- Carries a servo motor on its machine, holds the front shaft bearing and closes the motor's front. Datum: flange face, depths measured rearward; angles run counter-clockwise from the middle of a flange side, seen from the rear.
- Machine: 90 mm square flange, pilot 80 h7 standing 5 mm forward, four M6 cap screws on a 100 mm circle on the diagonals, tightened from behind.
- Bearing: 47 mm outside, from −2 to 12 mm. A 67 mm retainer presses on its rear; its four M3 screws, on a 57 mm circle at 0° and every 90°, reach forward to 7 mm.
- Shaft: 20 mm, out through the front. Its circlip, 27 mm over the lugs, lies from −3.2 to −2 mm and is fitted from the front.
- Frame: joint face at 26 mm, spigot 85 mm and 4 mm long, with a 1 mm O-ring.
- Four M4 tie bolts on a 94 mm circle, at 30° and every 90°, reach forward to 15.7 mm.
- Winding ends: 79 mm diameter, forward to 18 mm.
- Loads: 750 N radial and 160 N axial at the bearing, 8.92 N m.
- IP67 at the joint to the frame; 30,000 a year.

The bracket joins three diameters that must run true to each other, in a shape full of pockets. At 30,000 a year that suits A380, die cast with 0.5 mm of stock and turned at pilot, bearing pocket and recess.

The bearing's 750 N presses on 47 × 14 mm, only 1.1 MPa, so metal can go. Pockets 12 mm deep hollow the pilot between 55 and 75 mm diameter. Four ribs cross them, about 7 mm wide at the hub, because the retainer's M3 threads end there. A 3.5 mm moat thins the 10 mm flange and leaves the corners round the M6 holes as pads.

The body behind the flange is a drum with eight ribs. Four take the tie bolts; the corners stay open for the key, with an 11 mm way cut for each M6 head. The O-ring's gland is 0.76 mm deep, which squeezes the 1 mm cord by 24 %.

CAD program (build123d, mm):

```python
"""Front bracket."""

import math
from build123d import *

DRAFT = 1  # outside faces of castings and mouldings
CORE_DRAFT = 2.5  # faces that shrink onto a core
STOCK = 0.5  # left on cast faces that are machined
CAST_R = 0.6  # in corners that are turned out afterwards
LEAD_IN = 0.5
EDGE = 0.3
PLAY = 0.05  # a side, off the cast leads of the tie threads; also sinks the cove into drum and flange
TAP_DRILL = {2.5: 2.05, 3: 2.5, 4: 3.3}
PITCH = {2.5: 0.45, 3: 0.5, 4: 0.7}
DRILL_POINT = 118
FLANGE = 90
HALF = FLANGE / 2
SCREW_CIRCLE = 94  # tie bolts, as a pinwheel, and the cores of the other four ribs
TIE_ANGLE = 30
COVER_SCREW_ANGLE = 90 - TIE_ANGLE
RIB_Y = 23.5
RIB_W = 9
RIB_ROOT = 30  # ribs start inside the drum
RIB_R = 0.8
GROOVE_W, GROOVE_DEEP, GROOVE_PITCH = 2, 1, 3.6
RIB_CORE_D = 4.4
RIB_CORE_L = 15
FLANGE_T = 10
FLANGE_CORNER_D = 120
FLANGE_CORNER_R, FLANGE_ROOT_R, FLANGE_EDGE = 6, 1, 0.8
MOUNT_CIRCLE, MOUNT_D = 100, 6.6  # for M6
MOUNT_HEAD_D = 11  # skims the drum, to clear an ISO 4762 head
PILOT_D, PILOT_H = 80, 5  # h7
FRONT_L = 26
FRONT_DRUM_D = 89.8
FRONT_ROOM_D, FRONT_FLOOR_AT = 81, 10.5
FRONT_PAD_D = 67  # under the retainer
FRONT_LIP_D = 41
POCKET_IN_D, POCKET_OUT_D, POCKET_AT, POCKET_RIB, POCKET_RIB_ROOT, POCKET_R = 55, 75, 7, 3, 7, 2  # in the pilot
RELIEF_D, RELIEF_DEEP, RELIEF_BOSS_D, RELIEF_BOSS_AT = 11, 3.5, 7, 0.6  # round the end of each tie rib
MOAT_W, MOAT_R = 84.5, 35  # as deep, a rounded square round the pilot that thins the flange
TIE_THREAD, TIE_LEAD_L, TIE_CORE_AT = 13, 8, 15
SPIGOT_D, SPIGOT_L = 85, 4
RECESS_L = SPIGOT_L + 0.2
FRAME_CORD = 1
SQUEEZE = 0.24  # share of the cord that is squeezed between the joint's faces
GLAND, GLAND_ANGLE, GLAND_EDGE = 1.2, 20, 0.2  # its floor's width in cords, and the lead-in of its wall
FRONT_BEARING = (20, 47, 14, 28.6)  # 6204
FRONT_BEARING_AT = -2
FRONT_SHOULDER_AT = FRONT_BEARING_AT + FRONT_BEARING[2]
RETAINER_CIRCLE = 57
RETAINER_NIP = 0.15
RETAINER_THREAD = 7.5
TIE_BOLT = (4, 80, 7, 4, 3)
RETAINER_SCREW = (3, 8, 5.6, 2.4, 3)  # a low head, for its distance from the coils
ON_FLOOR = (Align.CENTER, Align.CENTER, Align.MIN)


def polar(r, angle):
    return r * math.cos(math.radians(angle)), r * math.sin(math.radians(angle))


def slope(length, angle=DRAFT):
    return length * math.tan(math.radians(angle))


def four(circle, angle):
    return [polar(circle / 2, angle + 90 * k) for k in range(4)]


TIES = four(SCREW_CIRCLE, TIE_ANGLE)
COVER_SCREWS = four(SCREW_CIRCLE, COVER_SCREW_ANGLE)
MOUNTS = four(MOUNT_CIRCLE, 45)
RETAINER_SCREWS = four(RETAINER_CIRCLE, 0)


def half_section(points):
    """A section to revolve about z, from (diameter, z) points; a third number rounds that corner."""
    with BuildSketch(Plane.XZ) as section:
        Polygon(*[(d / 2, z) for d, z, *_ in points], align=None)
        for d, z, radius in (p for p in points if len(p) == 3):
            fillet(section.vertices().sort_by_distance((d / 2, z))[0], radius)
    return section.sketch


def drilled_depth(size, thread):
    return thread + 2 * PITCH[size]


def tapped_hole(size, thread):
    """A blind tapped hole down from z = 0, with the drill's point."""
    core, deep = TAP_DRILL[size], drilled_depth(size, thread)
    with BuildPart() as hole:
        revolve(half_section([(0, 0), (size, 0), (size, -thread), (core, -thread), (core, -deep), (0, -deep - slope(core / 2, 90 - DRILL_POINT / 2))]), Axis.Z)
    return hole.part


def core_pins(spots, d, z, depth):
    """Tapered pins of the die that stand on the plane z."""
    with BuildPart() as pins:
        with BuildSketch(Plane.XY.offset(z)):
            with Locations(*spots):
                Circle(d / 2)
        extrude(amount=depth, taper=CORE_DRAFT)
    return pins.part


def gland_depth(cord):
    return cord * (1 - SQUEEZE)


def recess(d, cord, face, way):
    """The wall of a spigot's recess, from the face inward. The O-ring enters the gland at its mouth freely, and only the screws squeeze it."""
    floor_d, deep = d + 2 * GLAND * cord, gland_depth(cord)
    floor = face + way * deep
    return [(floor_d + 2 * slope(deep, GLAND_ANGLE), face), (floor_d, floor), (d + 2 * GLAND_EDGE, floor), (d, floor + way * GLAND_EDGE), (d, face + way * RECESS_L)]


def corners_between(sketch, low, high):
    return sketch.vertices().filter_by(lambda v: low < math.hypot(v.X, v.Y) < high)


def ribbed_outline(drum_d, inset=0, grooved=False):
    with BuildSketch() as outline:
        Circle(drum_d / 2 - inset)
        with PolarLocations(0, 4):
            with Locations((RIB_ROOT, RIB_Y), (RIB_ROOT, -RIB_Y)):
                Rectangle(HALF - inset - RIB_ROOT, RIB_W - 2 * inset, align=(Align.MIN, Align.CENTER))
        fillet([v for v in outline.vertices() if abs(v.Y) > 1], LEAD_IN if grooved else RIB_R)
        if grooved:
            with PolarLocations(HALF, 4):
                with Locations(*[(0, side * RIB_Y + k * GROOVE_PITCH / 2) for side in (-1, 1) for k in (-1, 1)]):
                    RectangleRounded(2 * GROOVE_DEEP, GROOVE_W, EDGE, mode=Mode.SUBTRACT)
    return outline.sketch


RETAINER_SEAT_AT = FRONT_SHOULDER_AT - RETAINER_NIP
FRONT_OUTER_CUT = [(FLANGE_CORNER_D + 2, 0), (PILOT_D, 0), (PILOT_D, LEAD_IN - PILOT_H), (PILOT_D - 2 * LEAD_IN, -PILOT_H), (FRONT_LIP_D - 2 * STOCK, -PILOT_H)]
FRONT_LIP_CUT = [(FRONT_LIP_D + 2 * EDGE, -PILOT_H), (FRONT_LIP_D - 4 * STOCK, EDGE + 2 * STOCK - PILOT_H)]
FRONT_RECESS_CUT = recess(SPIGOT_D, FRAME_CORD, FRONT_L, -1)
FRONT_POCKET_CUT = [(FRONT_BEARING[1] + 2 * LEAD_IN, RETAINER_SEAT_AT), (FRONT_BEARING[1], RETAINER_SEAT_AT - LEAD_IN), (FRONT_BEARING[1], FRONT_BEARING_AT), (FRONT_LIP_D, FRONT_BEARING_AT), (FRONT_LIP_D, -PILOT_H - 1)]


def front_room():
    """What the rear half of the die forms inside the front bracket."""
    mouth, seat, pad = FRONT_L + STOCK, FRONT_L - RECESS_L + STOCK, RETAINER_SEAT_AT + STOCK
    bore, shoulder, nose = FRONT_BEARING[1] - 2 * STOCK, FRONT_BEARING_AT + STOCK, -PILOT_H - STOCK
    with BuildPart() as room:
        revolve(half_section([
            (0, mouth), (SPIGOT_D - STOCK, mouth), (SPIGOT_D - 2 * STOCK, seat, CAST_R), (FRONT_ROOM_D, seat),
            (FRONT_ROOM_D - 2 * slope(seat - FRONT_FLOOR_AT, CORE_DRAFT), FRONT_FLOOR_AT, RIB_R), (FRONT_PAD_D + STOCK, FRONT_FLOOR_AT, RIB_R), (FRONT_PAD_D, pad),
            (bore + STOCK, pad), (bore - STOCK, shoulder, CAST_R), (FRONT_LIP_D - 2 * STOCK, shoulder), (FRONT_LIP_D - 3 * STOCK, nose), (0, nose)]), Axis.Z)
    return room.part


def front_pins():
    """They core the tie ribs out from the front."""
    return core_pins(TIES, RIB_CORE_D, -STOCK, TIE_CORE_AT + STOCK)


def front_joint_pins():
    """From the joint face: the leads of the tie bolts' threads, and the cores of the other four ribs."""
    with BuildPart() as pins:
        add(core_pins(TIES, TAP_DRILL[TIE_BOLT[0]] - 2 * PLAY, FRONT_L + STOCK, -TIE_LEAD_L))
        add(core_pins(COVER_SCREWS, RIB_CORE_D, FRONT_L + STOCK, -RIB_CORE_L - STOCK))
    return pins.part


def flange_outline():
    with BuildSketch(Plane.XY.offset(FLANGE_T)) as flange:
        Rectangle(FLANGE, FLANGE)
        Circle(FLANGE_CORNER_D / 2, mode=Mode.INTERSECT)
        fillet(corners_between(flange, HALF, FLANGE), FLANGE_CORNER_R)
    return flange.sketch


def flange_cove():
    """Blends drum and ribs into the flange, as far as the flange reaches."""
    with BuildPart() as cove:
        loft([Plane.XY.offset(FLANGE_T + FLANGE_ROOT_R - rise - PLAY) * ribbed_outline(FRONT_DRUM_D, run - FLANGE_ROOT_R + PLAY)
              for run, rise in (polar(FLANGE_ROOT_R, angle) for angle in (90, 45, 0))])
        extrude(flange_outline(), 2 * FLANGE_ROOT_R, dir=(0, 0, 1), taper=2 * DRAFT, mode=Mode.INTERSECT)
    return cove.part


def front_casting():
    with BuildPart() as casting:
        extrude(flange_outline(), FLANGE_T + STOCK, dir=(0, 0, -1), taper=DRAFT)
        chamfer(casting.edges().group_by(Axis.Z)[0], FLANGE_EDGE + STOCK)  # the cast chamfers outlast the facing cuts
        with BuildSketch(Plane.XY.offset(-STOCK)):
            RectangleRounded(MOAT_W, MOAT_W, MOAT_R)
        extrude(amount=RELIEF_DEEP + STOCK, taper=CORE_DRAFT, mode=Mode.SUBTRACT)
        chamfer(casting.faces().sort_by(Axis.Z)[0].inner_wires()[0].edges(), EDGE + STOCK)
        end = FRONT_L + STOCK
        loft([Plane.XY.offset(z) * ribbed_outline(FRONT_DRUM_D, slope(z - FLANGE_T)) for z in (FLANGE_T, end)], ruled=True)
        add(flange_cove())
        with BuildSketch(Plane.XY.offset(RELIEF_DEEP)):
            Circle(PILOT_D / 2 + STOCK + slope(RELIEF_DEEP + STOCK, CORE_DRAFT))
        extrude(amount=-RELIEF_DEEP - PILOT_H - STOCK, taper=CORE_DRAFT)
        with BuildSketch(Plane.XY.offset(-PILOT_H - STOCK)) as pockets:
            Circle(POCKET_OUT_D / 2)
            Circle(POCKET_IN_D / 2, mode=Mode.SUBTRACT)
            root, tip = POCKET_IN_D / 2 - 1, POCKET_OUT_D / 2
            with PolarLocations(0, 4):  # ribs, wide enough at the hub for the retainer's screws
                Polygon((root, -POCKET_RIB_ROOT / 2), (tip, -POCKET_RIB / 2), (tip, POCKET_RIB / 2), (root, POCKET_RIB_ROOT / 2), align=None, mode=Mode.SUBTRACT)
            fillet(pockets.vertices(), POCKET_R)
        extrude(amount=PILOT_H + STOCK + POCKET_AT, taper=CORE_DRAFT, mode=Mode.SUBTRACT)
        chamfer([e for wire in casting.faces().sort_by(Axis.Z)[0].inner_wires() for e in wire.edges()], EDGE + STOCK)
        for floor, radius in ((POCKET_AT, RIB_R), (RELIEF_DEEP, CAST_R)):
            fillet(casting.edges().filter_by_position(Axis.Z, floor - 0.01, floor + 0.01), radius)
        with Locations(*[(x, y, -STOCK) for x, y in TIES]):
            Cone(RELIEF_D / 2, RELIEF_D / 2 - EDGE, RELIEF_DEEP + STOCK, align=ON_FLOOR, mode=Mode.SUBTRACT)
            Cone(RELIEF_D / 2 + EDGE + STOCK, RELIEF_D / 2 - STOCK, EDGE + 2 * STOCK, align=ON_FLOOR, mode=Mode.SUBTRACT)
        boss = half_section([(0, RELIEF_BOSS_AT), (RELIEF_BOSS_D, RELIEF_BOSS_AT, CAST_R), (RELIEF_BOSS_D + 2 * EDGE, RELIEF_DEEP), (0, RELIEF_DEEP)])
        with Locations(*TIES):
            add(revolve(boss, Axis.Z, mode=Mode.PRIVATE))
        add(front_pins(), mode=Mode.SUBTRACT)
        add(front_joint_pins(), mode=Mode.SUBTRACT)
        with Locations(*[(x, y, -STOCK) for x, y in MOUNTS]):
            Cone(MOUNT_D / 2 - EDGE, MOUNT_D / 2 - EDGE - STOCK, FLANGE_T + STOCK, align=ON_FLOOR, mode=Mode.SUBTRACT)
            Cone(MOUNT_D / 2 + EDGE + STOCK, MOUNT_D / 2 - 2 * STOCK, EDGE + 3 * STOCK, align=ON_FLOOR, mode=Mode.SUBTRACT)
        add(front_room(), mode=Mode.SUBTRACT)
    return casting.part


far = FLANGE_CORNER_D + 2
with BuildPart() as bracket:
    add(front_casting())
    revolve(half_section([*FRONT_OUTER_CUT, (FRONT_OUTER_CUT[-1][0], -PILOT_H - 1), (far, -PILOT_H - 1)]), Axis.Z, mode=Mode.SUBTRACT)
    revolve(half_section([(0, FRONT_L + 1), (far, FRONT_L + 1), (far, FRONT_L), *FRONT_RECESS_CUT, (FRONT_PAD_D + 2, FRONT_L - RECESS_L), (FRONT_PAD_D + 2, RETAINER_SEAT_AT), *FRONT_POCKET_CUT, (0, -PILOT_H - 1)]), Axis.Z, mode=Mode.SUBTRACT)
    revolve(half_section([(0, -PILOT_H), *FRONT_LIP_CUT, (0, FRONT_LIP_CUT[-1][1])]), Axis.Z, mode=Mode.SUBTRACT)
    with Locations(*MOUNTS):
        Cylinder(MOUNT_D / 2, FLANGE_T, align=ON_FLOOR, mode=Mode.SUBTRACT)
    with Locations(*[(x, y, FLANGE_T) for x, y in MOUNTS]):
        Cylinder(MOUNT_HEAD_D / 2, FRONT_L, align=ON_FLOOR, mode=Mode.SUBTRACT)
    with Locations(*[(x, y, FRONT_L) for x, y in TIES]):
        add(tapped_hole(TIE_BOLT[0], TIE_THREAD), mode=Mode.SUBTRACT)
    with Locations(*[(x, y, RETAINER_SEAT_AT) for x, y in RETAINER_SCREWS]):
        add(tapped_hole(RETAINER_SCREW[0], RETAINER_THREAD), mode=Mode.SUBTRACT)

result = bracket.part
```
